One thumb must free the dust bin of a floor robot, and the bin must lock by itself when it is pushed home (toward -y). Datum: floor under the robot's centre; y rearward, z up, mm. The latch is centred on x 30 and moves with the bin.

It slides up and down between the bin's back, y 146, and ribs at y 154.55; side ribs are 19.1 apart. A spring, 6 across, stands at y 150.2 and pushes up at z 28, with 2 N at rest and 4 N after 3 of travel. The thumb reaches it through a window in the rear panel, 14.4 wide, z 41 to 56; the panel's outside is at y 161.

The robot's cover has a fixed rib with its front face at y 154.35 and its lower edge at z 66.4. A 2 mm steel pin crosses at y 149, z 63.6. Allow for a 20 N tug on the locked bin. 300,000 a year.

A part that slides dry between plastic ribs suits acetal. The shape is symmetrical about its middle plane, so the mould parts there and needs no slides.

The body is a plate, 18.6 mm wide and 2.4 thick, with feet at top and bottom of its lower half that reach toward the bin's back. It has about 0.2 mm of play front and rear. A small peg centres the spring.

The hook rises to z 67.7 and so overlaps the rib by 1.3 mm; the travel of 3 mm frees it fully. Its front slopes down to z 65.5, under the rib, so the bin latches as it slides in.

A tug presses the hook forward. Just below it the plate bears on the steel pin, with a gap of 0.1 mm, so 20 N acts on a lever of only some 3.5 mm.

The thumb pad is 13.6 mm wide, from z 44 to 56, with a ridge for grip. The window's two ends stop it.

CAD program (CadQuery, mm):

```python
"""Bin latch. Pressed down by the thumb, its hook leaves the catch under the top cover. Just below the hook it bears on the lid's hinge pin."""

import cadquery as cq

DRAFT = 0.5
BIN = [(-8, 34.5), (82, 34.5), (82, 134), (58, 146), (-8, 146)]
BIN_TOP = 66
HINGE = (149, 63.6)
HINGE_PIN = (2, 32)
LATCH_X = 30
LATCH_W = 18.6
LATCH_Y = 154.3
LATCH_SPRING = (150.2, 17.4, 28, 6, 0.5)  # y, from, to, outside, wire
LATCH_PAD = (13.6, 44, 56)  # width and z
SIDE = "YZ"  # sketches in y and z; its normal points to the left

BIN_BACK = BIN[-1][1]

back, front, foot, pin = LATCH_Y, LATCH_Y - 2.4, BIN_BACK + 0.2, HINGE[0] + HINGE_PIN[0] / 2 + 0.1
seat, hook = LATCH_SPRING[2], BIN_TOP + 1.7
width, low, high = LATCH_PAD

body = (
    cq.Workplane(SIDE, origin=(LATCH_X, 0, 0))
    .polyline([
        (foot, seat), (back, seat), (back, hook), (back - 0.6, hook),
        (front - 0.8, hook - 2.2), (pin, HINGE[1] + 0.6), (pin, HINGE[1] - 0.8),
        (front, HINGE[1] - 2.8), (front, 45), (foot, 45), (foot, 43), (front, 43),
        (front, seat + 2.2), (foot, seat + 2.2),
    ])
    .close()
    .extrude(LATCH_W / 2, taper=DRAFT)
)
thumb = (
    cq.Workplane(SIDE, origin=(LATCH_X, 0, 0))
    .polyline([
        (back - 1, 49), (158.4, 49), (158.4, low), (160.4, low), (160.4, low + 1),
        (161.6, low + 2), (161.6, low + 3), (160.4, low + 4), (160.4, high),
        (158.4, high), (158.4, 51.4), (back - 1, 51.4),
    ])
    .close()
    .extrude(width / 2, taper=DRAFT)
)
spring_peg = (
    cq.Workplane("YX", origin=(LATCH_X, LATCH_SPRING[0], seat + 1))
    .circle(3.6 / 2)
    .extrude(4, taper=3)
)

result = body.union(thumb).mirror(SIDE, (LATCH_X, 0, 0), union=True).union(spring_peg)
```
